At the end away from its tabs, each pouch cell in our four-layer stack needs a carrier that ties it to two steel sleeves. Take the datum midway between the sleeves at the layer's base, with x pointing to the cell.

The sleeves are 16 mm across, at y = ±78, and are pushed in from above. Layers repeat every 7 mm. The cell's sealed end is 0.4 mm thick with its underside at z = 3.35, and runs from x = 2.5 to the thick pocket at x = 16.5. It has 4.6 mm holes at x = 8.5, y = ±50, and is cut away to 21.6 mm across round the sleeves. The case wall is at x = -11.1, and its foot radius begins at x = -7.7, rising about 1 mm above the lowest layer's base at x = -10.3. The lid must seat on the sleeves, 9 mm above the top layer's base. Cell loads go through adhesive, not through this piece. It has to be flame retardant. 4,800,000 a year.

The carrier fits into the 27.6 mm between the cell's pocket and the case wall, so its shape follows that strip. It is moulded in PBT-GF30 V0.

A shelf 2.3 mm thick lies under the sealed end. Two 4 mm pins at y = ±50 go through the cell's holes and are staked over. Behind the pouch's end, at x = 0, a rib 2 mm wide rises to z = 7. It stiffens the thin web between the eyes.

Each eye is 20.6 mm across with a 16.3 mm bore, and four short crush ribs grip the sleeve. A ring on top nests in the next eye, so the layers line up. Its three 0.5 mm pips give way if the stack comes out tall, and the lid still reaches the steel.

The eye reaches x = -10.3, over the case's foot radius. There the skirt is cut away 12 mm wide and 2 mm high. All four layers can then use one moulding.

The model, in OpenSCAD:

```openscad
// Rear spacer. Carries a cell's end away from its tabs.

$fn = 96;
eps = 0.01;

CELL_X = -8.5;  // middle of the cells; this and REAR_X, the sleeves' place, are measured from the middle of the case
REAR_X = -138;
REAR_Y = 78;
SLEEVE_D = 16;
CELL_T = 6.9;
SEAL_T = 0.4;
GLUE_T = 0.1;
POCKET = [226, 198, 6];
PITCH = CELL_T + GLUE_T;
CELL_Z = GLUE_T + CELL_T / 2;
PLAY = 0.1;
DRAFT = 1;
WEB = 2.3;
RIB = 2;
ROOT_R = 0.5;
LEAD = 0.5;
// crush ribs, short enough to give before their wall, and how far they stand into what they grip
CRUSH_R = 0.8;
CRUSH_L = 2.5;
CRUSH = 0.05;
// each ring nests in the eye above
EYE_D = 20.6;
EYE_BORE = 16.3;
RING_D = 18.4;
RING_H = 2;
SKIRT_GAP = 12;
// a ring ends in pips, which the lid flattens until it seats on the sleeve
PIPS = 3;
PIP_D = 0.8;
PIP_H = 0.5;
// the shelf under a pouch's sealed end
SHELF_Z = CELL_Z - SEAL_T / 2;
SHELF_W = 14;
WEB_Z = SHELF_Z - WEB;
SHELF_X = POCKET[0] / 2 + 1 + SHELF_W / 2;
PIN_D = 4;
HEAD_D = 7;
HEAD_H = 1.8;
REAR_PINS = [-50, 50];

staked = true;

shelf = CELL_X - SHELF_X - REAR_X;

// A round rib along z, its crown just past x = 0 and its top tapered as a lead-in.
module crush_rib() {
    translate([CRUSH_R - CRUSH, 0, 0])
        hull() {
            cylinder(r = CRUSH_R, h = CRUSH_L - LEAD);
            cylinder(r = CRUSH_R - LEAD, h = CRUSH_L);
        }
}

// A pin as it is staked, or as it is moulded.
module stake(diameter, grip, head_d, head_h, staked) {
    length = staked ? grip + head_h / 2 : grip + head_h * pow(head_d / diameter, 2);
    translate([0, 0, -eps])
        cylinder(d = diameter, h = length + eps);
    if (staked)
        translate([0, 0, grip])
            cylinder(d = head_d, h = head_h);
}

module eye_body() {
    rotate_extrude()
        polygon([
            [0, 0],
            [EYE_D / 2, 0],
            [EYE_D / 2, SHELF_Z],
            [EYE_D / 2 - (PITCH - SHELF_Z) * tan(DRAFT), PITCH],
            [0, PITCH]
        ]);
    translate([0, 0, SHELF_Z])
        cylinder(d = RING_D, h = PITCH + RING_H - PIP_H - SHELF_Z);
    for (i = [0 : PIPS - 1])
        rotate([0, 0, i * 360 / PIPS])
            translate([(RING_D - PIP_D) / 2 - PLAY, 0, PITCH])
                cylinder(d = PIP_D, h = RING_H);
}

module eye_bore() {
    cylinder(r = RING_D / 2 + 1.5 * PLAY, h = 2 * RING_H, center = true);
    translate([0, 0, RING_H - eps])
        cylinder(r1 = EYE_BORE / 2 - eps * tan(DRAFT),
                 r2 = EYE_BORE / 2 + PITCH * tan(DRAFT),
                 h = PITCH + eps);
}

// A web with two eyes that grip the sleeves, and pins that are staked over the pouch's sealed end.
module spacer(eye_y, pins, staked) {
    difference() {
        union() {
            translate([0, 0, WEB_Z])
                linear_extrude(WEB)
                    children();
            for (y = [-eye_y, eye_y])
                translate([0, y, 0])
                    eye_body();
        }
        for (y = [-eye_y, eye_y])
            translate([0, y, 0])
                eye_bore();
    }
    for (y = [-eye_y, eye_y], a = [45 : 90 : 315])
        translate([0, y, RING_H])
            rotate([0, 0, a])
                translate([SLEEVE_D / 2, 0, 0])
                    crush_rib();
    for (p = pins)
        translate([p[0], p[1], SHELF_Z])
            stake(PIN_D, SEAL_T, HEAD_D, HEAD_H, staked);
}

module web() {
    translate([shelf, 0])
        offset(r = RIB)
            square([SHELF_W - 2 * RIB, 2 * REAR_Y + EYE_D], center = true);
    square([SHELF_W / 2, 2 * REAR_Y], center = true);
}

// Half the section of a drafted rib, with a fillet at its root.
module rib_profile(height) {
    root_x = RIB / 2 + ROOT_R * (1 - sin(DRAFT)) / cos(DRAFT);
    steps = 24;
    polygon(concat(
        [[0, -eps], [root_x, -eps]],
        [for (i = [0 : steps])
            let (a = 270 - i * (90 - DRAFT) / steps)
            [root_x + ROOT_R * cos(a), ROOT_R + ROOT_R * sin(a)]],
        [[RIB / 2 - height * tan(DRAFT), height], [0, height]]
    ));
}

module long_rib(length, height) {
    straight = length - RIB;
    rotate([90, 0, 0])
        linear_extrude(straight, center = true)
            for (m = [0, 1])
                mirror([m, 0])
                    rib_profile(height);
    for (y = [-straight / 2, straight / 2])
        translate([0, y, 0])
            rotate_extrude()
                rib_profile(height);
}

difference() {
    union() {
        spacer(REAR_Y, [for (y = REAR_PINS) [shelf, y]], staked)
            web();
        translate([0, 0, SHELF_Z])  // a rib between the eyes
            long_rib(2 * REAR_Y - EYE_D - 2 * RIB, PITCH - SHELF_Z);
    }
    for (y = [-REAR_Y, REAR_Y])  // room for the tray's foot radius
        translate([-EYE_D / 2, y, 0])
            cube([EYE_D, SKIRT_GAP, 2 * RING_H], center = true);
}
```
